- Stiffens a sheet-metal door along its top, and carries the stay that stops the door and the tongue of its safety switch.
- 160 a year: half for doors hinged on the left, half for doors hinged on the right.
- Datum: the door's pivot axis, its outer face, and the underside of its top fold.
- Stay: M5 shoulder screw with 6 mm of thread, from below, 149 mm from the axis, depth 14.
- Tongue, 3 mm thick and 16 mm wide, its front end at depth 2: two M4 x 8 screws from below, 829.5 mm from the axis, depths 8 and 20.
- Both bear on a face 7.5 mm below the fold.
- The door is 1.5 mm sheet; its end fold begins 844.5 mm from the axis. The pivot screw's 10 mm head hangs 4.5 mm below the top fold. The switch stands at depth 32. The stay's fixed pin has a 16 mm boss 349 mm from the axis, its front at depth 28; it hangs as low as the bearing face.
- Worst load: someone pulls the open door against its stay with 100 N at the free edge, 846 mm from the axis.

Screws can't hold in the door itself: 1.5 mm sheet gives an M5 thread less than two turns. A 25 x 6 mm flat bar gives the shoulder screw its full 6 mm, and the tongue's screws 5 mm.

The bar lies flat under the top fold with one long edge welded to the door's face, so its 25 mm depth resists the pull. The weld runs along the lower edge and stops 25 mm short of the bar's free end, because the tongue there reaches to 0.5 mm from the sheet. Outside the stay the moment is 100 N x 697 mm = 70 N m. Even if the bar took all of it alone, the stress at the M5 hole would be about 112 MPa, under half the yield of S235.

It is 790 mm long. One end starts 51 mm from the pivot axis, clear of the pivot screw's head, and the other stops 3.5 mm short of the end fold. Its rear edge is at depth 26.5, 1.5 mm in front of the pin's boss and 5.5 mm in front of the switch.

All holes lie on the centreline or evenly about it, so one part turned end for end suits both hands of door. Stock bar needs only sawing, drilling and tapping. It is painted with the door.

The part in OpenSCAD (millimetres):

```openscad
// Door rib, as it lies in a door hinged on the left: the pivot axis is at x = 51,
// the door's outer face at y = -14, and the underside of its top fold at z = 7.5.

$fn = 96;

BASE_W = 2100;
SKIN = 2;
INNER_X = BASE_W / 2 - SKIN;
POST_W = 140;
RIB_X = [102, 892];
RIB_W = 25;
RIB_T = 6;
STAY_HINGE_X = 200;
INTERLOCK_W = 31;
INTERLOCK_PAD_T = 12;
TONGUE_HOLES = [-6, 6];
eps = 0.01;

TONGUE_X = INNER_X - POST_W - INTERLOCK_PAD_T - INTERLOCK_W / 2;

module drill(x, y, d) {
    translate([x, y, -eps])
        cylinder(d = d, h = RIB_T + 2 * eps);
}

difference() {
    translate([RIB_X[0], -RIB_W / 2, 0])
        cube([RIB_X[1] - RIB_X[0], RIB_W, RIB_T]);

    drill(STAY_HINGE_X, 0, 5);
    for (y = TONGUE_HOLES)
        drill(TONGUE_X, y, 4);
}
```
